This part carries a pallet transfer car's track on past each end of a 6000 mm floor rail, which is 50 mm wide and stands 20 mm above a flat concrete slab. Steel wheels of 200 mm diameter roll over the joint with up to 13.7 kN each. Some have flanges that reach 10 mm below the running surface; they are 52 mm apart at the tread and 56 mm at their rims. Measured from the long rail's end, a wheel's centre comes 785 mm out when the car touches the end buffers and 985 mm with them pressed in. A scraper runs 2 mm over the rail, 290 mm ahead of the wheel. The end stop's base begins 1520 mm out. The hall is often damp, and the slab takes M10 anchors. We need 120 a year.

The running surface has to continue the long rail's, so I use the same 50 x 20 mm flat bar. The wheel flanges then have about 1.5 mm of play on each side and 10 mm to the slab.

At 1300 mm the bar still lies under the scraper when the buffers are fully pressed, 1275 mm out, and ends well short of the stop's base. It is butted to the long rail with a 1 mm gap.

Hot-rolled C45 bar needs only sawing and drilling. With 3 mm corner radii, 44 mm of flat carries the wheel. The contact pressure is 0.418 × √(13,700 × 210,000 / (100 × 44)) = 338 MPa, and about 480 MPa where a countersink takes 22 mm of that width. This steel bears both.

Three M10 anchors, one in the middle and one 570 mm to each side, hold it down. Their heads are countersunk so that wheels and scraper pass over them.

The part in CadQuery (millimetres):

```python
"""Short rail. X runs along it; the origin is the middle of the bar, 651 mm out from the long rail's end and 10 mm above the slab."""

import cadquery as cq

CLEAR = {4: 4.5, 5: 5.5, 6: 6.6, 8: 9, 10: 11, 12: 13.5, 16: 17.5}  # ISO 273 clearance holes
RAIL_W, RAIL_H, RAIL_R = 50, 20, 3
SHORT_RAIL_L = 1300
SHORT_ANCHOR_X = (-570, 0, 570)


def countersunk(wp, m, head=2.24):
    """Clearance holes for ISO 10642 screws."""
    return wp.cskHole(CLEAR[m], head * m, 90)


length = SHORT_RAIL_L
anchors = SHORT_ANCHOR_X

rail = cq.Workplane("XY").box(length, RAIL_W, RAIL_H).edges("|X").fillet(RAIL_R)
rail = countersunk(rail.faces(">Z").workplane(origin=(0, 0, 0)).pushPoints([(x, 0) for x in anchors]), 10)

result = rail
```
